The top cover closes the assembly openings in the back of a small camera drone and is its most visible surface. Heights z count from the belly plane, y runs aft from the aircraft's middle, x is sideways.

- It lies on a crowned deck. Half width and edge height: 20.9 and 32.1 at y −70.5; 22.3 and 37.6 at y −35; 21.6 and 36.7 at y 37; 17.6 and 35.9 at the tail, y 61. The middle is up to 1.1 mm higher.
- The deck offers ledges at y −49, 7 and 48 on both sides: edge at x ±13.5, underside at z 32.8, 5 mm long.
- It also has square holes right through it at x ±17.3, y −55, about 2.15 mm wide at its underside and 2.25 mm at its top.
- Its openings run from y −65 to −35 and from y −29.5 to 58, and are at least 28 mm wide. The bar between them is flat on top, at z 38.1.
- An oval power button, 11 × 9.6 mm, stands at y 28.7. Its flange, 1.2 mm wider all round, has its top at z 35.6 and needs 0.3 mm of free lift.
- No fastener may show. 100,000 a year.

A visible skin with no fastener in sight, needed in large numbers, suits moulded ABS. The skin follows the crowned deck 0.05 mm above it and is about 1.05 mm thick. The hooks are 1.75 mm thick where they meet it and the pegs 2 mm, so the skin will sink a little over them, and a polished face would show it. The cavity's top face is therefore spark-eroded to a fine texture, about Ra 3 µm: the cover comes out matt, and the sinks hardly show.

Six hooks, 5 mm wide, go down through the openings. Their barbs reach 0.4 mm under the ledges, and sloped tips lead them in. The barbs are square on top, so a pull on the cover does not cam them out; the price is that the cover is not made for frequent removal. The groove above each barb needs a slide in the mould on each side.

Two round 2 mm pegs enter the square holes and locate the nose. The button passes through an oval hole with 0.25 mm of room all round at the top face. A collar, 1.1 mm thick at the skin and 1.04 mm at its end, guides it and ends at z 35.9, which leaves the flange its 0.3 mm of lift so that the switch is not held down.

The rim, the pegs and the collar with its bore lie along the mould's draw, and upright faces would drag on the steel, so they have 1° of draft. The rim narrows upward, into the cavity, and has its full size at the deck's edge. The pegs and the collar narrow downward, into the core. The pegs are 2 mm across where the holes are narrowest, which leaves them 0.08 mm of play a side. The bore widens downward from its 0.25 mm of room; over the collar's 3 mm that is 0.05 mm a side.

The part in build123d (millimetres):

```python
"""Top cover."""

import math
from functools import cache
from build123d import *

DRAFT = 1.0
RIB_DRAFT = 0.6
BOSS_DRAFT = 0.75
SHELF = 1.1
COVER_WALL = 1.1
INSIDE_R = 0.5  # where two walls meet
TAIL_BULGE = 3
WAIST = [(23.6, -70.5), (26, -60), (28.3, -48), (29.3, -35), (29.5, -10), (29.5, 15), (28.4, 37), (26.6, 49), (24.5, 59.5)]
DECK = [(20.9, 32.1), (21.4, 34.7), (21.9, 36.9), (22.3, 37.6), (22.4, 37.3), (22.3, 37), (21.6, 36.7), (20, 36.5), (17.6, 35.9)]  # half width, z
CROWN = [0.15, 0.6, 1, 1.1, 1.1, 1, 1, 1.2, 1.6]  # rise of the deck's middle over 22 of half width
CROWN_SPAN = 22
DECK_LOW = 27.5
OVERHEAD = 42
NOSE_Y = WAIST[0][1]
HOOK_Y, HOOK_WIDTH, HOOK_BARB, HOOK_CATCH_Z, HOOK_TIP_Z, HOOK_ROOT_Z = (-49, 7, 48), 5, 0.4, 32.8, 30.9, 35.5
NIB_X = 13.5
PEG_AT, PEG_D, PEG_Z = (17.3, -55), 2, 33.5  # locates the cover's nose
BUTTON_Y = 28.7
BUTTON_SIZE = (11, 9.6)
BUTTON_FLANGE_Z = 35.6
BUTTON_LIFT = 0.3  # free play under the cover's collar, so that the switch never stays pressed
FAR = 60  # reach of cutters


def drafted(sketch, z0, z1, angle=DRAFT):
    """The sketch at z0, drawn to z1 and narrowing on the way."""
    solids, neutral = [], Plane((0, 0, z0), z_dir=(0, 0, z1 - z0))
    for face in sketch.faces():
        solid = Solid.extrude(Pos(0, 0, z0) * face, (0, 0, z1 - z0))
        solids.append(solid.draft([f for f in solid.faces() if abs(f.normal_at().Z) < 0.5], neutral, angle) if angle else solid)
    return solids[0] if len(solids) == 1 else Compound(solids)


def post(d, z0, z1, at=(0, 0), angle=BOSS_DRAFT):
    """A boss or a cored hole, d across at z0."""
    plane, high = Plane((*at, z0), x_dir=(1, 0, 0), z_dir=(0, 0, z1 - z0)), abs(z1 - z0)
    return Solid.make_cone(d / 2, d / 2 - high * math.tan(math.radians(angle)), high, plane) if angle else Solid.make_cylinder(d / 2, high, plane)


def taper(height):
    """How far a drafted face leans over that height."""
    return height * math.tan(math.radians(DRAFT))


def polygon(*points):
    return Face(Wire.make_polygon(points))


def rib(x, y, z0, z1, angle=RIB_DRAFT):
    """A rib or a cored pocket that spans x and y at z0."""
    return drafted(polygon((x[0], y[0]), (x[1], y[0]), (x[1], y[1]), (x[0], y[1])), z0, z1, angle)


def span(middle, length):
    return middle - length / 2, middle + length / 2


def both_sides(shape, plane=Plane.YZ):
    return [shape, shape.mirror(plane)]


def ring(line, z, inset=0, nose=0, tail=0, inside=False):
    """A closed line round the fuselage: straight across the nose, bowed across the tail. Inside a shell, its corners at the tail are round."""
    heights = z if isinstance(z, list) else [z] * len(line)
    left = [Vector(x - inset, y, h) for (x, y), h in zip(line, heights)]
    left[0] += Vector((line[1][0] - line[0][0]) / (line[1][1] - line[0][1]) * nose, nose, 0)
    left[-1] -= Vector(0, tail, 0)
    right = [Vector(-p.X, p.Y, p.Z) for p in left]
    steps = [y - NOSE_Y for _, y in WAIST]
    bow = Vector(0, line[-1][1] + TAIL_BULGE * (line[-1][0] / WAIST[-1][0]) ** 2 - tail, heights[-1])
    side, stern = Edge.make_spline(left, parameters=steps), Edge.make_spline([left[-1], bow, right[-1]])
    edges = [side, stern, Edge.make_spline(right[::-1], parameters=[steps[-1] - s for s in steps[::-1]])]
    if inside:
        cut, end = INSIDE_R / side.length, INSIDE_R / stern.length
        edges = [edge.trim(*kept) for edge, kept in zip(edges, ((0, 1 - cut), (end, 1 - end), (cut, 1)))]
        corners = [Edge.make_spline([a @ 1, b @ 0], tangents=[a % 1, b % 0]) for a, b in zip(edges, edges[1:])]
        edges = [edges[0], corners[0], edges[1], corners[1], edges[2]]
    return Wire([Edge.make_line(right[0], left[0]), *edges])


@cache
def roof(low, high):
    """The layer from low to high above the crowned deck."""
    rows = [(y, z + crown * (half / CROWN_SPAN) ** 2, crown) for (_, y), (half, z), crown in zip(WAIST, DECK, CROWN)]
    rows = [(rows[0][0] - 8, rows[0][1] - 2.3, rows[0][2]), *rows, (rows[-1][0] + 10, rows[-1][1] - 0.2, rows[-1][2] + 0.4)]
    half, wires = 1.5 * CROWN_SPAN, []
    for y, z, crown in rows:
        under, over = ([(-half, y, z + h - 2.25 * crown), (0, y, z + h), (half, y, z + h - 2.25 * crown)] for h in (low, high))
        wires.append(Wire([Edge.make_spline(under), Edge.make_line(under[2], over[2]), Edge.make_spline(over[::-1]), Edge.make_line(over[0], under[0])]))
    return Solid.make_loft(wires)


def oval(more, z0, z1, at=(0, 0)):
    """The button's outline, larger all round by more at z0, and widening by its draft on the way to z1."""
    levels = sorted([(z0, more), (z1, more + taper(abs(z1 - z0)))])
    wires = [Wire([Edge.make_ellipse(BUTTON_SIZE[0] / 2 + m, BUTTON_SIZE[1] / 2 + m, Plane.XY.offset(z))]) for z, m in levels]
    return Pos(*at) * Solid.make_loft(wires, ruled=True)


@cache
def cover_plan(height):
    """The rim's line at that height: it leans in by its draft, and has its full size at the deck's edge."""
    line = [(half - taper(height - z), y) for (half, z), (_, y) in zip(DECK, WAIST)]
    line[-1] = (line[-1][0], line[-1][1] + TAIL_BULGE * (1 - (line[-1][0] / WAIST[-1][0]) ** 2))
    return ring(line, height, 0.1, 0.2 + taper(height - DECK[0][1]), 0.6 + taper(height - DECK[-1][1]))


@cache
def make_top_cover():
    leg, top = NIB_X - 0.1, OVERHEAD
    with BuildPart() as p:
        add(Solid.make_loft([cover_plan(z) for z in (DECK_LOW, top)], ruled=True))
        # Hooks with square barbs, nose pegs and the collar that guides the button
        add(roof(-12, 0.05), mode=Mode.SUBTRACT)
        hook = polygon((leg - SHELF - 0.2, top), (leg - SHELF - 0.05, HOOK_TIP_Z), (leg - 0.2, HOOK_TIP_Z), (NIB_X + HOOK_BARB, HOOK_CATCH_Z - 2 * HOOK_BARB),
                       (NIB_X + HOOK_BARB, HOOK_CATCH_Z - 0.05), (leg, HOOK_CATCH_Z - 0.05), (leg, HOOK_ROOT_Z), (NIB_X + HOOK_BARB, HOOK_ROOT_Z), (NIB_X + HOOK_BARB + 0.06, top))
        for y in HOOK_Y:
            add(both_sides((Rot(90, 0, 0) * drafted(hook, *span(-y, HOOK_WIDTH + 1), 0)) & rib((0, FAR), span(y, HOOK_WIDTH), top, DECK_LOW)))
        add(both_sides(post(PEG_D - 0.05, PEG_Z, top, PEG_AT, -DRAFT)))  # PEG_D across where its hole is narrowest
        add(oval(0.25 + SHELF, BUTTON_FLANGE_Z + BUTTON_LIFT, top, (0, BUTTON_Y)))
        add(roof(COVER_WALL, 14), mode=Mode.SUBTRACT)
        add(oval(0.2, top, DECK_LOW, (0, BUTTON_Y)), mode=Mode.SUBTRACT)  # 0.25 of room at the skin's top face
    return p.part


result = make_top_cover()
```
